The machine's roof is dressed as a house and needs two chimney stacks, so 600 a year.

Each stack stands upright on a steel roof tile 85 mm wide that falls toward the front at 38 degrees. Take the point where the stack's axis meets the tile as the origin. A folded steel cowl sits on top, with its flat underside 61.8 mm above that point. The flat is 47 mm square before the skirts bend down and outward.

The stack carries only the cowl, but people will grab it when they move the machine. It is seen from all sides, indoors.

A folded box would have a seam to weld and grind on a face that shows. Square tube comes closed, so I saw the stack from 45 x 45 x 1.5 mm tube in S235. That fits within the cowl's 47 mm flat and leaves 20 mm of tile at each side for welding.

The top is cut square and the foot at 38 degrees, so the stack stands upright with its whole edge on the tile. The front wall comes out 79 mm long and the back wall 44 mm. The 1.5 mm wall takes a weld at both ends and a careless hand. The stack is welded to its tile and cowl and powder coated with them. These shut it at both ends: with no hole, the wash before coating seeps in past the welds, can't drain, and boils out through the fresh powder in the oven. So I ask the tile's designer for two 8 mm holes in each tile that carries a stack, cut before welding, 20 mm down the slope from the axis and 20 mm up it. They reach 24 mm from the axis and the stack's bore 26.6 mm, so they open inside it, and the roof beneath hides them. Hung for coating as it stands on the roof, the stack drains through the lower hole and draws air through the upper.

The model, in build123d:

```python
"""Chimney."""

import math
from build123d import *

T = 1.2  # the roof sheet, and likewise the tile on it
B = 2 * T  # both together
TUBE_WALL, TUBE_R = 1.5, 2
PITCH = 38
FASCIA_H = 87
RISE = math.tan(math.radians(PITCH))
CHIMNEY = 45
CHIMNEY_Y = 100
CHIMNEY_TOP = 230
CUT = Mode.SUBTRACT


def level(z):
    return Plane.XY.offset(z)


CHIMNEY_Z = FASCIA_H + CHIMNEY_Y * RISE + B / math.cos(math.radians(PITCH))

with BuildPart() as part:
    with BuildSketch(level(-CHIMNEY)):
        RectangleRounded(CHIMNEY, CHIMNEY, TUBE_R)
        offset(amount=-TUBE_WALL, mode=CUT)
    extrude(amount=CHIMNEY + CHIMNEY_TOP - CHIMNEY_Z)
    split(bisect_by=Plane(Rot(PITCH, 0, 0)))

result = part.part
```
